- Output shaft of a crawler's gear train; it brings torque out of the sealed hull to a wheel drive.
- Datum: the hull's middle plane, measured outward.
- Two ball bearings 12 x 24 x 6 mm, at 29 to 35 and 44 to 50.
- A lip seal for a 12 mm shaft lies between 50 and 57.3. Cover, outer bearing and seal are pushed on over the shaft's outer end.
- Driving gear: module 1.25, 26 teeth, teeth from 35.5 to 43.5, its axis 32.5 mm away. The pocket round the shaft has a radius of 19.
- Outside, a coupling with a 10.1 mm hexagon socket starts at 59.2. Nothing may reach beyond 66. The coupling is engaged blind, while the wheel's shaft is turned by hand.
- Torque 11 N m, 16.5 at peak, at 25 rpm.
- Sewage outside, grease inside. 200 needed a year.

At 32.5 mm from a 26-tooth gear, this shaft needs 26 teeth too. I cut them from the solid, so no key or press fit has to carry 16.5 N m.

The material is 420 stainless: it hardens for the teeth and the seal's track, and resists the wet end. The shaft is turned, the hexagon milled, the teeth hobbed, and both journals are ground after hardening.

It is 36.5 mm long. A 15 mm core under the 8 mm wide gear gives each bearing's inner ring a shoulder. The journals are 12.01 mm, a light press.

The outer end is a 10 mm hexagon with a chamfered tip that finds the coupling's socket. Behind it lie a 9.8 mm neck and a short cone up to 12 mm. The cone opens the seal's lip gently as the cover goes on; a square step there would catch it. The hexagon's sharp corners, 11.5 mm across, go through the lip first and can nick it, so tape or a thin greased sleeve must cover them until the lip is past. The neck is the weakest round section: 16,500 / 185 mm³ = 89 N/mm² in torsion at peak, which is modest for hardened steel.

The model, in CadQuery:

```python
"""Axle."""

import math
import cadquery as cq

SNUG = 0.01  # k5: a journal is this much over its bearing's bore
LEAD = 0.5  # lead-in chamfer
B6901 = (12, 24, 6)
DRIVE_HEX = 10
LIP_CONE, LIP_NECK, LIP_NECK_D, HEX_TIP = 1.8, 0.8, 9.8, 1.8
GEAR_M = 1.25
GEAR_TEETH = 26
GEAR_W = 8
GEAR_FLOOR_X = 35
JOURNAL_X = GEAR_FLOOR_X - B6901[2]
AXLE_END_X = 65.5
AXLE_HEX_X = 59.2


def section(*points):
    """Half section of a round piece through (r, z) points, to revolve about z."""
    return cq.Workplane("XZ").polyline(points).close()


def hex_blank(start, end):
    """(r, z) points of a 12 mm shaft from its seal's track to its end, for a hexagon from start to end."""
    r, way = (B6901[0] + SNUG) / 2, math.copysign(1, end - start)
    return [
        (r, start - way * (LIP_NECK + LIP_CONE)),
        (LIP_NECK_D / 2, start - way * LIP_NECK),
        (LIP_NECK_D / 2, start),
        (r, start),
        (r, end - way * HEX_TIP),
        (r - HEX_TIP, end),
    ]


def hex_end(shaft, across, z0, z1):
    """Mills a hexagon on a shaft between z0 and z1."""
    waste = (
        cq.Workplane("XY", origin=(0, 0, z0))
        .circle(across)
        .polygon(6, 2 * across / math.sqrt(3))
        .extrude(z1 - z0)
    )
    return shaft.cut(waste)


def flank(module, teeth, r, backlash):
    """Half the angle of an involute tooth at radius r, pressure angle 20 degrees."""
    pitch, involute = module * teeth / 2, lambda a: math.tan(a) - a
    base = pitch * math.cos(math.radians(20))
    return (math.pi * module / 2 - backlash) / 2 / pitch + involute(math.radians(20)) - involute(math.acos(min(base / r, 1)))


def gear_outline(plane, module, teeth, addendum=1):
    """Spur gear with a tooth on +x."""
    pitch, backlash = module * teeth / 2, 0.08 * module
    root, tip = pitch - 1.25 * module, pitch + addendum * module
    start = max(root, pitch * math.cos(math.radians(20)))

    def point(r, side, n):
        a = 2 * math.pi * n / teeth + side * flank(module, teeth, r, backlash)
        return (r * math.cos(a), r * math.sin(a))

    outline = plane.moveTo(*point(root, -1, 0))
    for k in range(teeth):
        if start > root:
            outline = outline.lineTo(*point(start, -1, k))
        outline = (
            outline.threePointArc(point(pitch, -1, k), point(tip, -1, k))
            .threePointArc(point(tip, 0, k), point(tip, 1, k))
            .threePointArc(point(pitch, 1, k), point(start, 1, k))
        )
        if start > root:
            outline = outline.lineTo(*point(root, 1, k))
        if k < teeth - 1:
            outline = outline.lineTo(*point(root, -1, k + 1))
    return outline.close()


def gear_shaft(start, shoulder, *end):
    """A 12 mm shaft with its gear cut from the solid; z = 0 is the back of an axle's inner bearing, and end gives the (r, z) points of the outer end."""
    r, width = (B6901[0] + SNUG) / 2, B6901[2]
    shaft = section(
        (0, start),
        (r - LEAD, start),
        (r, start + LEAD),
        (r, shoulder),
        (7.5, shoulder),
        (7.5, width + GEAR_W + 1),
        (r, width + GEAR_W + 1),
        *end,
        (0, end[-1][1]),
    ).revolve(360, (0, 0, 0), (0, 1, 0))
    plane = cq.Workplane("XY", origin=(0, 0, width + 0.5))
    gear = gear_outline(plane, GEAR_M, GEAR_TEETH).extrude(GEAR_W)
    return shaft.union(gear)


AXLE_HEX_Z = (AXLE_HEX_X - JOURNAL_X, AXLE_END_X - JOURNAL_X)

axle = gear_shaft(0, B6901[2], *hex_blank(*AXLE_HEX_Z))
result = hex_end(axle, DRIVE_HEX, *AXLE_HEX_Z)
```
